- This part collects the current of one tubular positive plate in a lead-acid cell. 140,000 are needed a year.
- Datum: lower ends of the plate's woven tubes, z = 0; y = 0 at mid-width.
- Tubes: 19 in a row, pitch 9.5 mm, bore 8 mm, outside 9 mm, 291 mm long. The cloth stretches by 5%. Separators lie against them on both sides and reach up to z = 315; below that, nothing may stand out beyond the tubes.
- Each tube needs room for at least 10.8 cm³ of paste, filled from below as slurry, with the conductor staying central.
- Stoppers close the tubes up to z = 8. Each has a socket, 8 mm deep, that will be made to suit the conductor's tip and takes it in by 4 mm.
- A strap 42 mm wide is cast on at y = -54, from z = 326 up. A post reaches down to z = 337 in it.
- Conductors lengthen by up to 10 mm in service; the tubes must stay shut at the top.
- 7 A for ten hours, 643 A for one second, in sulphuric acid.

Paste room sets the spine. At 3 mm diameter a tube holds about 11.4 cm³; at 3.5 mm only about 10.8 cm³, which leaves no margin. A short puts 34 A into each spine, 4.8 A/mm², and warms it by about 3 K in a second.

The grid is pressure die cast flat in lead with 1.7% antimony, parted in its middle plane and fed at a pad on the top bar. Four fins at each of three heights end 0.15 mm from the tube's wall and keep the spine central during filling. They point along and across the parting plane, so the die opens freely.

At the top each spine swells to an 8 mm root, 12 mm long, so 2 mm still plugs the tube after 10 mm of growth. Two barbs of 8.4 mm grip the cloth, and a 3 mm cone leads it on. The lug is 26 x 5.5 mm and enters the strap by 6 mm, 5 mm short of the post.

The model, in CadQuery:

```python
"""Positive grid. Top bar, lug and spines. Here z = 0 lies 3 mm below the tubes' lower ends, the brief's datum."""

import math

import cadquery as cq

GRID_DRAFT = 8
EDGE = 0.5
GROWTH = 10  # the spines lengthen so much in their life, and lift the positive post
REST_Z = 31
FOOT_H = 5
PLATE_H = 302
PLATE_Z = REST_Z + FOOT_H
TUBE_D = 9
PLATE_W, LUG_W = 180, 26
TOP_BAR_H, TOP_BAR_T = 8, 5.5
SPRUE_PAD = (16, 2.5)
TUBES = 19
TUBE_PITCH = 9.5
CLOTH = 0.5
TUBE_BORE, TUBE_TOP = TUBE_D - 2 * CLOTH, PLATE_H - TOP_BAR_H
SPINE_D, SPINE_NECK_D, SPINE_NECK_L, ROOT_CONE, ROOT_H = 3, 3.8, 15, 3, GROWTH + 2
FIN_Z, FIN_FOOT, FIN_TIP, FIN_PLAY = (25, 110, 195), (1.5, 10), (0.8, 3), 0.15  # four fins at each height
BOTTOM_BAR_H = 3
STOPPER_H = 8
SPINE_GRIP = 4
BARB, BARB_L, ROOT_BARBS = 0.2, 2, (0, 5)  # roots and stoppers stretch the tubes by 5%
ROOT_END, STOPPER_TOP = TUBE_TOP - ROOT_H, BOTTOM_BAR_H + STOPPER_H
FRAME = 5
STRAP_Z = 365
POST_Y = 54
LUG_DIP = 6
LUG_TOP = STRAP_Z + LUG_DIP - PLATE_Z


def row(count, pitch):
    return [(i - (count - 1) / 2) * pitch for i in range(count)]


TUBE_PLACES = [(0, y) for y in row(TUBES, TUBE_PITCH)]


def turned(*points):
    """The solid that an outline of (radius, z) sweeps about z."""
    return cq.Workplane("XZ").polyline(points).close().revolve(360, (0, 0), (0, 1))


def cast_bar(y, z0, z1, width, thickness):
    """A bar of a grid, drafted both ways from the plate's middle plane."""
    return (
        cq.Workplane("YZ", origin=(0, y, (z0 + z1) / 2))
        .rect(width, z1 - z0)
        .extrude(thickness / 2, taper=GRID_DRAFT)
        .mirror("YZ", union=True)
    )


def lug(y, thickness):
    return cast_bar(y, PLATE_H - FRAME / 2, LUG_TOP, LUG_W, thickness)


def spine():
    """Fins keep it in the middle of its tube during filling; a cone leads the cloth onto the barbed root, which shuts the tube."""
    tip, r, root = STOPPER_TOP - SPINE_GRIP, SPINE_D / 2, TUBE_BORE / 2
    barbs = [(root + out, ROOT_END + z + up) for z in ROOT_BARBS for out, up in ((0, 0), (BARB, BARB_L), (0, BARB_L + BARB))]
    fin = (
        cq.Workplane("YZ", origin=(r / 2, 0, 0))
        .rect(*FIN_FOOT)
        .workplane(offset=root - FIN_PLAY - r / 2)
        .rect(*FIN_TIP)
        .loft(ruled=True)
    )
    part = turned((0, tip), (r - EDGE, tip), (r, tip + 2 * EDGE), (r, ROOT_END - SPINE_NECK_L), (SPINE_NECK_D / 2, ROOT_END - ROOT_CONE),
                  *barbs, (root, TUBE_TOP), (0, TUBE_TOP + TOP_BAR_H / 4))
    for z in FIN_Z:
        for angle in (0, 90, 180, 270):
            part = part.union(fin.rotate((0, 0, 0), (0, 0, 1), angle).translate((0, 0, z)))
    return part


# the sprue is cropped at this pad
pad_l = TOP_BAR_T / 2
pad_growth = 2 * pad_l * math.tan(math.radians(GRID_DRAFT))
sprue_pad = (
    cq.Workplane("YZ", origin=(TUBE_BORE / 2 + BARB - pad_l, 0, PLATE_H - TOP_BAR_H / 2 + EDGE))
    .rect(SPRUE_PAD[0] + pad_growth, SPRUE_PAD[1] + pad_growth)
    .extrude(pad_l, taper=GRID_DRAFT)
)

one_spine = spine().val()
spines = cq.Workplane("XY").pushPoints(TUBE_PLACES).eachpoint(lambda place: one_spine.moved(place))

result = (
    cast_bar(0, TUBE_TOP, PLATE_H, PLATE_W, TOP_BAR_T)
    .union(lug(-POST_Y, TOP_BAR_T))
    .union(sprue_pad)
    .union(spines)
)
```
